Sea pressure keeps an underwater camera's window on its seat, but at the surface something else must hold it. That is this part's job.

- The window is 71.94 mm across. Its face lies 0.1 mm below the front of the housing.
- The housing's front face is 87 mm across, just ahead of a taper that ends at 89 mm. It has six M3 threads, 9.5 mm deep, on a 40 mm radius.
- The clear opening behind the window is 60 mm, and the view must not be narrowed.
- Warm air inside may stand 0.1 bar above the outside, which pushes the window out with about 40 N.
- The part is wetted by the sea and must stay in electrical contact with the anodised aluminium housing, whose anode protects it.
- Forty a year.

Holding 40 N takes little strength, so the view and the screws set the shape. The ring is turned from 6061-T6 tube, the same metal family as the housing, so the two do not corrode each other.

Its 66 mm bore overlaps the window by 3 mm all round and stays outside the 60 mm opening. A 2.5 mm chamfer on the front edge opens the view further. Outside it is 89 mm, flush with the end of the taper.

The thickness is 5 mm, which sinks the heads of six M3 countersunk screws. Each head is 6.7 mm across and leaves about 1 mm of flat face to the inner chamfer and 0.6 mm to the small outer one. The countersinks are cut after anodising, so the screws touch bare metal and bond the ring to the housing.

The model, in OpenSCAD:

```openscad
// Camera bezel. z runs forward from the back of the camera, so the housing's front face, on which the ring sits, is at z = 252.

$fn = 192;
eps = 0.01;

screw = 3;
clear = 3.4;       // ISO 273 medium
sunk_head = 2.24;  // ISO 10642: head over thread

camera_face = 252;
camera_face_d = 89;
bezel_bore = 66;
bezel_t = 5;
bezel_screws = 6;
bezel_screw_radius = 40;
bezel_screw_start = 30;
outer_chamfer = 0.5;
bore_chamfer = 2.5;

top = camera_face + bezel_t;

module pitch_circle(radius, count, start = 0) {
    for (k = [0 : count - 1])
        rotate(start + k * 360 / count)
            translate([radius, 0, 0])
                children();
}

// A countersunk through hole, down from a face at z = 0.
module sunk_hole(diameter, depth, sunk_for) {
    r = diameter / 2;
    rim = sunk_head * sunk_for / 2;
    rotate_extrude()
        polygon([
            [0, -depth - eps],
            [r, -depth - eps],
            [r, r - rim],
            [rim + eps, eps],
            [0, eps]
        ]);
}

module ring() {
    rotate_extrude()
        polygon([
            [bezel_bore / 2, camera_face],
            [camera_face_d / 2, camera_face],
            [camera_face_d / 2, top - outer_chamfer],
            [camera_face_d / 2 - outer_chamfer, top],
            [bezel_bore / 2 + bore_chamfer, top],
            [bezel_bore / 2, top - bore_chamfer]
        ]);
}

difference() {
    ring();
    translate([0, 0, top])
        pitch_circle(bezel_screw_radius, bezel_screws, bezel_screw_start)
            sunk_hole(clear, bezel_t, screw);
}
```
